A prosthetic finger's middle joint is worked by a thin link made of three leaves side by side. Design the left outer leaf, forty a year.

Datum: the palm pin's centre, with x toward the finger pin, 37.04 mm away. Both pins are 2 mm in diameter, and the link must turn freely on them.
- With the finger in a fist, a gear wheel of 5.5 mm radius has its axis at x 6.6, y +5.4.
- With the finger flat, the joint's axis is at x 28.8, y −3.0. Its bending web, 9.6 mm long, lies just beyond that, nearly along x.
- The link runs in a way 6.1 mm wide. At the palm pin it passes a slot 2.3 mm wide, which all three leaves share.
- The centre leaf is flat and 0.4 mm thick.

The link pulls with up to 80 N. When the finger is knocked sideways the link must bend with it, and the leaves should not rub along their whole length.

A straight strip fails in a fist. A 4 mm wide one would reach within 3.4 mm of the wheel's axis in a fist, and the wheel's radius is 5.5 mm. The outline therefore swings out to about y −4.5 near x 10.5, round the wheel. Running straight from there to the finger pin, its edge would cut into the web of a flat finger, so it first climbs to about y +1.3 near x 31. The knees are rounded to 5 mm along the centreline.

The leaf is spring steel, 0.4 mm thick: strong in pull, easy to bend sideways. Beside each 2.2 mm hole 1.8 mm of width remains, so even if this leaf took all 80 N it would see 80 / (1.8 × 0.4) = 110 MPa there. The first knee sees more, as it stands 4.5 mm off the line of pull: 80 × 4.5 / (0.4 × 4² / 6) = 340 MPa of bending, which so tight a bend raises to about 460 MPa at its inner edge. Such a pull would also draw the leaf's bow, described below, nearly flat: up to 206000 × 0.11 % = 230 MPa more. With 80 / (4 × 0.4) = 50 MPa of plain pull that makes up to 740 MPa; hardened spring steel yields only above 1000 MPa.

It is laser-cut and then bowed to a radius of 176 mm. Only its tips touch the centre leaf; the middle stands off 1.2 mm. That bow is a strain of only 0.11 %, from which spring steel springs back, so it must be overbent to set.

The part in FreeCAD (millimetres):

```python
"""Left leaf."""

import math
import FreeCAD as App
import Part
from FreeCAD import Vector

CD = 37.04
LEAF_T = 0.4
LEAF_W = 4
LEAF_HOLE = 2.2
LEAF_BOW = 1.2
LEAF_KNEES, LEAF_KNEE_R = ((10.5, -4.8), (31, 1.5)), 5
LEAF_MID, LEAF_HALF = CD / 2, CD / 2 + LEAF_W / 2
LEAF_RADIUS = round((LEAF_HALF ** 2 + LEAF_BOW ** 2) / (2 * LEAF_BOW))


def leaf_outline():
    """The flat leaf, from its hole at the palm pin (D) along x to its hole at the finger pin (C)."""
    line = [Vector(x, y, 0) for x, y in [(0, 0), *LEAF_KNEES, (CD, 0)]]
    up = Vector(0, 0, 1)
    half = LEAF_W / 2
    edges = []
    # along the right-hand side and round the end, there and back
    for path in (line, line[::-1]):
        dirs = [(b - a).normalize() for a, b in zip(path, path[1:])]
        start = path[0] + dirs[0].cross(up) * half
        for knee, d_in, d_out in zip(path[1:-1], dirs, dirs[1:]):
            turn = d_in.getAngle(d_out)
            setback = LEAF_KNEE_R * math.tan(turn / 2)
            inward = (d_out - d_in).normalize()
            center = knee + inward * (LEAF_KNEE_R / math.cos(turn / 2))
            right = d_in.cross(up)
            radius = LEAF_KNEE_R + (half if right.dot(inward) < 0 else -half)
            arc_start = knee - d_in * setback + right * half
            arc_end = knee + d_out * setback + d_out.cross(up) * half
            edges.append(Part.LineSegment(start, arc_start).toShape())
            edges.append(Part.Arc(arc_start, center - inward * radius, arc_end).toShape())
            start = arc_end
        right = dirs[-1].cross(up) * half
        end = path[-1]
        edges.append(Part.LineSegment(start, end + right).toShape())
        edges.append(Part.Arc(end + right, end + dirs[-1] * half, end - right).toShape())
    leaf = Part.Face(Part.Wire(edges))
    for pin in (line[0], line[-1]):
        hole = Part.Face(Part.Wire(Part.Circle(pin, up, LEAF_HOLE / 2).toShape()))
        leaf = leaf.cut(hole)
    return leaf.Faces[0]


side = -1

axis_z = side * (LEAF_T / 2 - math.sqrt(LEAF_RADIUS ** 2 - LEAF_HALF ** 2))
leaf = leaf_outline().extrude(Vector(0, 0, side * 3))
base = Vector(LEAF_MID, -10, axis_z)
ring = Part.makeCylinder(LEAF_RADIUS + LEAF_T, 20, base, Vector(0, 1, 0)).cut(
    Part.makeCylinder(LEAF_RADIUS, 20, base, Vector(0, 1, 0)))

result = leaf.common(ring).removeSplitter()
Part.show(result)
```
